- Passes the push of a piezo stack to the lever of a small rotation stage.
- Datum: the stack's centreline, horizontal.
- Stack: ceramic, 5 x 5 mm end face, glued to this part. It must be pressed evenly.
- Lever's seat: a flat upright strip, 3.6 mm wide, centred on the line. Side walls 7.06 mm apart reach 1 mm out from it, and a ledge lies 3.5 mm below the line. Seat and walls must place the stack on its line.
- Force: up to 450 N, always pressing; stroke 20 µm.
- Dry air, -20 to 80 °C.
- 300 a year.

The ceramic is 5 mm wide but its seat only 3.6, so the pad must spread the force by 0.7 mm on each side. At 1.5 mm thick it does so well within a 45 degree spread. It also stands 0.5 mm out of the 1 mm deep side walls, which keeps the ceramic clear of them.

A plain disc of 7 mm diameter locates itself: it rests on the ledge 3.5 mm below the line and has 0.06 mm between the walls, at any angle of roll. It also nearly reaches the stack's corners, 7.07 mm across, so a round sleeve can centre the two for gluing.

It is turned from 420 stainless steel, hardened, and ground on both faces, because a high spot would load the brittle ceramic at one point.

The model, in CadQuery:

```python
"""Front pad. Its axis, upright here as Z, lies along the stack's horizontal centreline; the stack is glued on at z = 0."""

import cadquery as cq

PAD_D = 7
FRONT_PAD_T = 1.5

pad = cq.Workplane("XY").circle(PAD_D / 2).extrude(FRONT_PAD_T)

result = pad
```
